A drone's spray wand is tilted by a servo through a toothed sector. Design the sector, 150 a year. Datum: the tilt axis. Angles count anticlockwise, seen from the side away from the flange, from the line to the pinion's axis with the wand level.

- Pinion: 20 teeth, module 1.5, 20° pressure angle, 16 mm wide, at 105 mm centre distance.
- Swing: 15° each way.
- A fixed 10 mm post stands at 60 mm radius on the 0° line. It must stop the sector just beyond 15°, before the wand hits its neighbours.
- The sector seats on a 44 mm flange with an 18 mm collar. On a 17 mm radius the flange has M3 threads at 50°, 170°, 230° and 350°, and 5 mm dowels at 110° and 290°.
- Axial room: 18 mm from the flange.
- Torque: up to 53 N m.
- Greased teeth in water spray. Low mass.

The centre distance and pinion fix a 120-tooth wheel, but 30° of swing uses only 10 of its teeth. A fan of 15 leaves some in reserve at both ends, and the rest of the wheel is left out.

At 90 mm pitch radius, 53 N m is 590 N on the teeth. Over 16 mm of width the root stress is about 590 / (16 × 1.5) × 2.2 = 54 MPa. That allows aluminium, and 7075-T6 with an anodised surface also resists wear. The blank is milled from plate, then the teeth are hobbed on the reamed bore, so that they run true to the axis.

Only the rim beyond 78 mm radius needs the full 16 mm. The web is 8 mm thick, with a 20 mm window. An 11 mm wide curved slot surrounds the post. Its ends leave 0.5 mm at 15°, so the sector stops at 15.5°. The dowel holes are reamed to take the torque, and the screw holes have clearance.

The part in build123d (millimetres):

```python
"""Pitch sector."""

import math
from collections import namedtuple
from build123d import *

X = Vector(1, 0, 0)
Z = Vector(0, 0, 1)
SIDES = (1, -1)
STANDING = (Align.CENTER, Align.CENTER, Align.MIN)
CLEAR = {3: 3.4, 4: 4.5, 5: 5.5, 6: 6.6}
LANCE_SWING = 15
DRUM_FLANGE = 44
DRUM_COLLAR = 18
STOP_R, STOP_D = 60, 10
MODULE = 1.5
WHEEL_TEETH = 120
SECTOR_TEETH = 15
GEAR_W = 16
BACKLASH = 0.1
SECTOR_BOLT_R = 17
SECTOR_WEB = 8
SECTOR_RIM = 78
SECTOR_DOWEL = (5, 16)
SECTOR_WINDOW = (37, 20)
MESH_ANGLE = -20


def polar(radius, degrees):
    return radius * math.cos(math.radians(degrees)), radius * math.sin(math.radians(degrees))


Bore = namedtuple("Bore", "at along d depth pitch blind reamed sink", defaults=(0, False, False, 0))


def plain(at, along, d, depth, **more):
    return Bore(Vector(at), Vector(along), d, depth, **more)


def core_depth(hole):
    """A blind thread's core hole runs two pitches further."""
    return hole.depth + 2 * hole.pitch * hole.blind


def drill(holes):
    for hole in holes:
        with Locations(Plane(hole.at, z_dir=hole.along)):
            Cylinder(hole.d / 2, hole.depth, align=STANDING, mode=Mode.SUBTRACT)
            if hole.pitch and hole.blind:
                Cylinder((hole.d - hole.pitch) / 2, core_depth(hole), align=STANDING, mode=Mode.SUBTRACT)
            if hole.sink:
                Cone(hole.sink / 2, 0, hole.sink / 2, align=STANDING, mode=Mode.SUBTRACT)


def outline(points, plane=Plane.XY, radius=0):
    with BuildSketch(plane) as sketch:
        with BuildLine():
            Polyline(*points, close=True)
        make_face()
        if radius:
            fillet(sketch.vertices(), radius)
    return sketch.sketch


def rod(at, along, d, length, mode=Mode.ADD):
    with Locations(Plane(Vector(at), z_dir=along)):
        Cylinder(d / 2, length, align=STANDING, mode=mode)


SECTOR_BOLTS = [polar(SECTOR_BOLT_R, angle) for angle in (30, 150, 210, 330)]
SECTOR_DOWELS = [(0, s * SECTOR_BOLT_R) for s in SIDES]


def gear_face(teeth):
    """Involute teeth at 20 degrees, one of them on +x."""
    pitch_r = MODULE * teeth / 2
    base_r, root_r, tip_r = pitch_r * math.cos(math.radians(20)), pitch_r - 1.25 * MODULE, pitch_r + MODULE
    roll = lambda r: math.degrees(math.sqrt((r / base_r) ** 2 - 1) - math.acos(base_r / r)) if r > base_r else 0
    half = lambda r: math.degrees((math.pi * MODULE / 2 - BACKLASH) / (2 * pitch_r)) + roll(pitch_r) - roll(r)
    start = max(base_r, root_r)
    with BuildSketch() as face:
        with BuildLine():
            for k in range(teeth):
                flank = lambda r, s, tooth=k: polar(r, 360 * tooth / teeth + s * half(r))
                for s in SIDES:
                    ThreePointArc(flank(start, s), flank((start + tip_r) / 2, s), flank(tip_r, s))
                    if start > root_r:
                        Line(flank(root_r, s), flank(start, s))
                Line(flank(tip_r, -1), flank(tip_r, 1))
                Line(flank(root_r, 1), flank(root_r, -1, k + 1))
        make_face()
    return face.sketch


SECTOR_TIP = MODULE * (WHEEL_TEETH + 2) / 2
SECTOR_HOLES = [plain(Vector(*spot, SECTOR_WEB).rotate(Axis.Z, -MESH_ANGLE), -Z, d, SECTOR_WEB, reamed=reamed)
                for spots, d, reamed in (([(0, 0)], DRUM_COLLAR, True), (SECTOR_BOLTS, CLEAR[3], False),
                                         (SECTOR_DOWELS, SECTOR_DOWEL[0] + 0.03, True)) for spot in spots]


def sector_blank(tip=SECTOR_TIP):
    """A fan along +x that ends in two tooth gaps; the ends of its slot meet the stop post."""
    corner = Vector(polar(SECTOR_TIP - 2 * MODULE, 180 * SECTOR_TEETH / WHEEL_TEETH))
    heel = Vector(polar(DRUM_FLANGE / 2, corner.get_angle(X) + math.degrees(math.acos(DRUM_FLANGE / 2 / corner.length))))
    far = corner + (corner - heel) / 4
    with BuildSketch() as blank:
        Circle(DRUM_FLANGE / 2)
        add(outline([(heel.X, -heel.Y), (far.X, -far.Y), (far.X, far.Y), (heel.X, heel.Y)]))
        Circle(tip, mode=Mode.INTERSECT)
        SlotArc(Edge.make_three_point_arc(*(polar(STOP_R, k * LANCE_SWING) for k in (-1, 0, 1))), STOP_D + 1, mode=Mode.SUBTRACT)
        with Locations((SECTOR_WINDOW[0], 0)):
            Circle(SECTOR_WINDOW[1] / 2, mode=Mode.SUBTRACT)
    return blank.sketch


with BuildPart() as sector:
    extrude(gear_face(WHEEL_TEETH), GEAR_W, dir=Z)
    extrude(sector_blank(SECTOR_TIP + MODULE), GEAR_W, dir=Z, mode=Mode.INTERSECT)
    rod((0, 0, SECTOR_WEB), Z, 2 * SECTOR_RIM, GEAR_W, Mode.SUBTRACT)
    drill(SECTOR_HOLES)

result = sector.part
```
